A hollow cross beam forms the front of a robot base, and each of its ends has to be closed. A removable arm sticks out through the closure.

Datum: the beam's rear wall, inner face, for x forward; the underside of its top plate for depth. The front wall's inner face is at x = 270. The floor is at depth 194 and must stay clear. The arm is a 60 × 100 mm tube, lying from x = 207 to 267 and from depth 1 to 101. It is slid in endways after painting and is held further inside, so it must not bear on the closure. The welded joints should tie both walls and the top plate together. Both ends take the same piece: 600 a year.

I make this a flat S235 plate, 270 × 189 × 5 mm, laser-cut and welded between the walls, with 5 mm left to the floor.

The arm nearly touches the top plate and the front wall, so a closed window would leave strips only 1 and 3 mm wide. I cut the whole upper front corner away instead, 65 mm back and 103 mm down. That gives the arm 2 mm behind and 2 mm below, enough to slide in past the paint. The inner corner has a 3 mm radius.

Below the notch, 86 mm of plate still reaches the front wall, and the rear part keeps its full height under the top plate. Since the plate is flat and plain, it suits either end of the beam.

The part in CadQuery (millimetres):

```python
"""Beam end. The origin is the middle of the uncut plate, x forward and y up: the rear wall's inner face is at x = -135, the top plate's underside at y = 94.5."""

import cadquery as cq

DECK_Z, DECK_T, BASE_WALL, BASE_LOW = 200, 6, 5, 5
BEAM_REAR = 605
BEAM_FRONT = 885
LOCATOR = (60, 100)
LOCATOR_PLAY = 3  # to the beam's front wall, once the arm is screwed to its bracket
WALL_H = DECK_Z - DECK_T - BASE_LOW
BEAM_L = BEAM_FRONT - BEAM_REAR

length = BEAM_L - 2 * BASE_WALL

window = (
    cq.Workplane("XY")
    .center(length / 2, WALL_H / 2)
    .rect(2 * (LOCATOR[0] + LOCATOR_PLAY + 2), 2 * (LOCATOR[1] + LOCATOR_PLAY))
    .extrude(BASE_WALL)
    .edges("|Z")
    .fillet(3)
)

result = cq.Workplane("XY").rect(length, WALL_H).extrude(BASE_WALL).cut(window)
```
